Outer skin of a desk robot's turning head; it should suggest a small friendly creature. Datum: turning axis at table level; x right, y rear, z up, mm.

- Chassis: rim at z24.4, locating radius 42.9 above it. Pillars at (±27, ±21): screw faces at z62, in sockets 5.7 wide and 0.8 deep for centring; screws come from below.
- Chassis faces that stay visible: front arch, radius 12.8 round z42, open downward; rear panel 34.8 wide, up to z43.4.
- Jaw slider: 21 wide, z71 to 77.25, y−18.5 to 16.4, moves 8 rearward.
- Two springs, 4.5 diameter, at x±6.4, z73.35: rear ends y14.2, 12 N each.
- Cap: 61 across, on z76.5; bosses 4.6 × 2 long at (±16, −14), (±16, 18), screwed from below.
- Battery top z62.5, x−20 to −10: hold it down through 1.5 foam, squeezed 0.4.
- Glossy, no visible fasteners. 60,000 yearly.

Gloss without paint means a polished mould and ABS. The 2 mm skin narrows from 45 mm radius at its lower edge to 31.3 mm at the top, so it leaves the mould upward.

Two wings make the creature. They stand about 1.3 mm proud at their front tips and fade into the flanks. Their bevelled edges would catch, so two slides free them.

The jaw's trough is sunk into the flat top, with 0.15 mm of play at each side and 0.1 mm under the slider. Two lugs in it, 2.4 mm wide, take the springs. Four shallow sockets locate the cap, which covers the trough and the mould's gate.

Inside, four bosses 5.4 mm across reach down to the pillars. They are cored up to the outer wall, so the glossy shoulder does not sink. A hollow foot comes down to z63.6 over the battery and squeezes its foam. The openings for arch and panel run out at the lower edge, so the shell simply drops on.

The part in CadQuery (millimetres):

```python
"""Shell."""

import math
import cadquery as cq

WALL = 2.0  # usual moulded wall
DRAFT = 0.7  # degrees, on ribs and bosses
LEAD_IN = 0.4
BIG_SCREW = (2.9, 9.5, 5.5, 2.4)
SMALL_CLEAR = 2.5
SMALL_BOSS = 4.6
BIG_PILOT = 2.3
BIG_BOSS = 5.4
SHELL_LOW, SHELL_TOP = 24.5, 76.5
FLANK = [(45.1, 16), (45, SHELL_LOW), (44.7, 32), (43.9, 45), (42.6, 57.5), (41.8, 63), (40.4, 67.6), (38.3, 71.1), (35.2, 74.1), (31.3, SHELL_TOP)]  # radius, height
WING = [(118, 65), (92, 65.6), (72, 64), (55, 58), (45, 51.8), (39.3, 47.2), (37, 42.5), (37.1, 38.3), (39.4, 35), (44.3, 32.3), (53, 30.5), (63, 29.3), (78, 28.1), (97, 27.5), (118, 27.5)]  # degrees from the front, height
WING_SHIFT = (0.1, -1.5)  # the wing's face is the flank, moved out and forward
WING_BEVEL = 32  # degrees
LENS_Z = 42.0
ARCH_R, ARCH_FLARE = 12.9, 10.0
PANEL_W, PANEL_TOP, PANEL_R = 35.0, 43.5, 5.0  # rear panel
PILLARS = [(x, y) for x in (-27, 27) for y in (-21, 21)]  # the shell's screws
PILLAR_TOP = 62.0
SUNK_WALL = 1.8  # round the hollows in the shell's top
SOCKET_PLAY = 0.1
FLOOR = 28.5  # its top
PANEL_IN = 36.5
CELL_W = 34
CELL_BUFFER = (22, 8, 1.5)
BUFFER_SQUEEZE = 0.4
HOLD_DOWN = (-19.5, 18.0)  # hangs from the shell over the cell: outer side, length
BOARD_T = 1.6
REAR_Z = 31.5
SWITCH_AXIS = 4.0
CONTROLS_Z = REAR_Z + BOARD_T + SWITCH_AXIS
DOME_R = 39.6
DECK = 79.4
CAP_SCREWS, CAP_PILOT = [(x, y) for x in (-16, 16) for y in (-14, 18)], 2.0  # their bosses reach this deep into sockets in the shell
PHONE_MIN, PHONE_MAX = 6.0, 14.0  # between the pads, shut and open
JAW_TRAVEL = PHONE_MAX - PHONE_MIN
SLIDER_W, SLIDER_NOSE, SLIDER_TAIL, SLIDER_LOW, SLIDER_PLAY = 21.0, -18.5, 16.4, 71.0, 0.15  # the jaw's foot, which runs between the shell's track and the deck
SLIDER_TOP, TRACK_FLOOR, TRACK_T = DECK - WALL - SLIDER_PLAY, SLIDER_LOW - 0.1, 1.6
SPRING_D = 4.5
SPRING_L = 31.0
SPRING_X = 6.4
SPRING_Z = 73.35
SPRING_FRONT = SLIDER_NOSE + 1.7
SPRING_LUG = 2.4


def sin(degrees):
    return math.sin(math.radians(degrees))


def cos(degrees):
    return math.cos(math.radians(degrees))


def tan(degrees):
    return math.tan(math.radians(degrees))


def smooth(points):
    """A smooth curve through these points, and its parameter at each of them."""
    knots = [0.0]
    for a, b in zip(points, points[1:]):
        knots.append(knots[-1] + math.dist(a, b))
    return cq.Edge.makeSpline([cq.Vector(*p) for p in points], parameters=knots), knots


def beside(points, inset):
    """The points of a smooth curve that runs inset to the left of the one through these."""
    curve, knots = smooth(points)
    ways = [curve.tangentAt(k, mode="parameter") for k in knots]
    return [(u - inset * t.y, v + inset * t.x) for (u, v), t in zip(points, ways)]


def turned(points):
    """A solid of revolution about z from (radius, height) corners."""
    return cq.Workplane("YZ").polyline(points).close().revolve(360, (0, 0, 0), (0, 1, 0))


def boss(at, d, root, tip, draft=DRAFT):
    """A round boss or core pin, d across at its tip and drafted from there to its root."""
    wide = d / 2 + abs(tip - root) * tan(draft)
    return turned([(0, root), (wide, root), (d / 2, tip), (0, tip)]).translate((*at, 0))


def pin(at, d, z0, z1):
    return cq.Workplane("XY", origin=(*at, z0)).circle(d / 2).extrude(z1 - z0)


def rib(x0, x1, y0, y1, root, tip, draft=DRAFT):
    """A drafted rib with this rectangle at its root."""
    lose = 2 * abs(tip - root) * tan(draft)
    wide, long = abs(x1 - x0), abs(y1 - y0)
    return (
        cq.Workplane("XY", origin=((x0 + x1) / 2, (y0 + y1) / 2, root))
        .rect(wide, long)
        .workplane(offset=tip - root)
        .rect(wide - lose, long - lose)
        .loft(ruled=True)
    )


def layer(z0, z1):
    return cq.Workplane("XY", origin=(0, 0, z0)).rect(120, 120).extrude(z1 - z0)


def skin(inset=0.0):
    """The body's flank and shoulder as one solid, inset under the outside."""
    points = beside(FLANK, inset)
    return (
        cq.Workplane("YZ")
        .spline(points)
        .lineTo(0, points[-1][1])
        .lineTo(0, points[0][1])
        .close()
        .revolve(360, (0, 0, 0), (0, 1, 0))
    )


def on_flank(angle, z):
    """A point of the right flank, and the normal there."""
    curve, knots = smooth(FLANK)
    low, high = knots[0], knots[-1]
    for _ in range(50):
        middle = (low + high) / 2
        if curve.positionAt(middle, mode="parameter").y < z:
            low = middle
        else:
            high = middle
    spot, way = curve.positionAt(low, mode="parameter"), curve.tangentAt(low, mode="parameter")
    out = cq.Vector(sin(angle), -cos(angle), 0)
    return out * spot.x + cq.Vector(0, 0, z), out * way.y - cq.Vector(0, 0, way.x)


def wing(side):
    """A raised wing: highest at its bevelled front tip, and fading into the flank behind."""
    spots = [on_flank(*p) for p in WING]
    steps = [float(i) for i in range(len(WING))]
    edge = cq.Edge.makeSpline([p for p, _ in spots], parameters=steps)
    slopes = [n.cross(edge.tangentAt(i, mode="parameter")) * cos(WING_BEVEL) + n * sin(WING_BEVEL) for i, (_, n) in zip(steps, spots)]
    under = [p - s * 1.0 for (p, _), s in zip(spots, slopes)]
    over = [p + s * 3.4 for (p, _), s in zip(spots, slopes)]
    rings = [[cq.Vector(20, p.y, p.z) for p in under], under, over, [cq.Vector(52, p.y, p.z) for p in over]]
    rings = [[cq.Vector(side * p.x, p.y, p.z) for p in ring] for ring in rings]
    wires = [cq.Wire.assembleEdges([cq.Edge.makeSpline(r, parameters=steps), cq.Edge.makeLine(r[-1], r[0])]) for r in rings]
    bevel = cq.Workplane(obj=cq.Solid.makeLoft(wires, True))
    return bevel.intersect(skin().translate((side * WING_SHIFT[0], WING_SHIFT[1], 0)))


def shell_outside():
    return skin().union(wing(-1)).union(wing(1))


def arch():
    """The arch round the lens, as a prism through the front."""
    r, lean = ARCH_R, 1.2
    foot = r / cos(lean) + (LENS_Z - SHELL_LOW) * tan(lean)
    side = (r * cos(lean), LENS_Z + r * sin(lean))
    half = [(foot, SHELL_LOW), (foot + 1.2 * ARCH_FLARE, SHELL_LOW), (foot + 1.2 * ARCH_FLARE, SHELL_LOW - 1)]
    return (
        cq.Workplane("XZ", origin=(0, -30, 0))
        .moveTo(-side[0], side[1])
        .threePointArc((0, LENS_Z + r), side)
        .polyline(half + [(-x, z) for x, z in half[::-1]], includeCurrent=True)
        .close()
        .extrude(20)
        .edges("|Y")
        .filter(lambda e: abs(abs(e.Center().x) - foot) < 0.01)
        .fillet(ARCH_FLARE)
    )


def panel():
    """The rear panel, as a prism through the back whose inner face is flat and drafted."""
    half, top = PANEL_W / 2, PANEL_TOP
    foot = half + (top - SHELL_LOW) * tan(1.5)
    prism = (
        cq.Workplane("XZ", origin=(0, 50, 0))
        .polyline([(-foot, SHELL_LOW - 1), (foot, SHELL_LOW - 1), (half, top), (-half, top)])
        .close()
        .extrude(20)
        .edges("|Y and >Z")
        .fillet(PANEL_R)
    )
    inner = cq.Plane(origin=(0, PANEL_IN, CONTROLS_Z), xDir=(1, 0, 0), normal=(0, cos(DRAFT), -sin(DRAFT)))
    return prism.intersect(cq.Workplane(inner).rect(100, 100).extrude(30))


def track(grow=0.0):
    """The trough in the shell's top that the jaw's slider runs in, or with grow its outside."""
    half, more = SLIDER_W / 2 + SLIDER_PLAY + grow, (SHELL_TOP - SLIDER_TOP) * tan(DRAFT)
    return rib(-half - more, half + more, SLIDER_NOSE - 1 - grow, SLIDER_TAIL + JAW_TRAVEL + 0.4 + grow, SHELL_TOP, TRACK_FLOOR - TRACK_T * bool(grow))


def hold_down(inset=0.0):
    """The hollow foot that keeps the cell down in its pocket."""
    low, half = FLOOR + CELL_W + CELL_BUFFER[2] - BUFFER_SQUEEZE, HOLD_DOWN[1] / 2 - inset
    return rib(HOLD_DOWN[0] + inset, -SLIDER_W / 2 - 0.3 - inset, -half, half, SHELL_TOP, low + inset)


def shell_room():
    room = skin(WALL).intersect(layer(0, SHELL_TOP - WALL)).cut(track(SUNK_WALL)).cut(hold_down())
    for at in CAP_SCREWS:
        room = room.cut(boss(at, SMALL_BOSS + 2 * WALL, SHELL_TOP, SHELL_TOP - CAP_PILOT - SUNK_WALL))
    return room


def shell_hollows():
    """What is sunk into the top: the track round the springs' lugs, the hold-down's core, and the sockets for the cap."""
    trough = track()
    for x in (-SPRING_X, SPRING_X):
        trough = trough.cut(rib(x - SPRING_LUG / 2, x + SPRING_LUG / 2, SPRING_FRONT + SPRING_L - 0.03, DOME_R, TRACK_FLOOR, SPRING_Z + SPRING_D / 2 - 0.1))
    r, low = SMALL_BOSS / 2 + SOCKET_PLAY, SHELL_TOP - CAP_PILOT
    socket = turned([(0, low), (r, low), (r + 0.03, SHELL_TOP - LEAD_IN), (r + LEAD_IN, SHELL_TOP), (0, SHELL_TOP)])
    return [trough, hold_down(SUNK_WALL), *[socket.translate((*at, 0)) for at in CAP_SCREWS]]


def shell_bosses():
    """The screws' bosses, cored right up to the wall so that the shoulder does not sink."""
    deep = PILLAR_TOP + BIG_SCREW[1] - 1.2
    return [
        boss(at, BIG_BOSS, SHELL_TOP, PILLAR_TOP)
        .cut(pin(at, BIG_PILOT, PILLAR_TOP, deep))
        .cut(boss(at, BIG_PILOT - 0.2, deep, SHELL_TOP))
        for at in PILLARS
    ]


def shell_holes():
    return [pin(at, SMALL_CLEAR, SHELL_TOP - CAP_PILOT - SUNK_WALL, SHELL_TOP - CAP_PILOT) for at in CAP_SCREWS]


def make_shell():
    room = shell_room()
    for pillar in shell_bosses():
        room = room.cut(pillar)
    shell = shell_outside().cut(layer(0, SHELL_LOW)).cut(room)
    for tool in [arch(), panel(), *shell_hollows(), *shell_holes()]:
        shell = shell.cut(tool)
    return shell


result = make_shell()
```
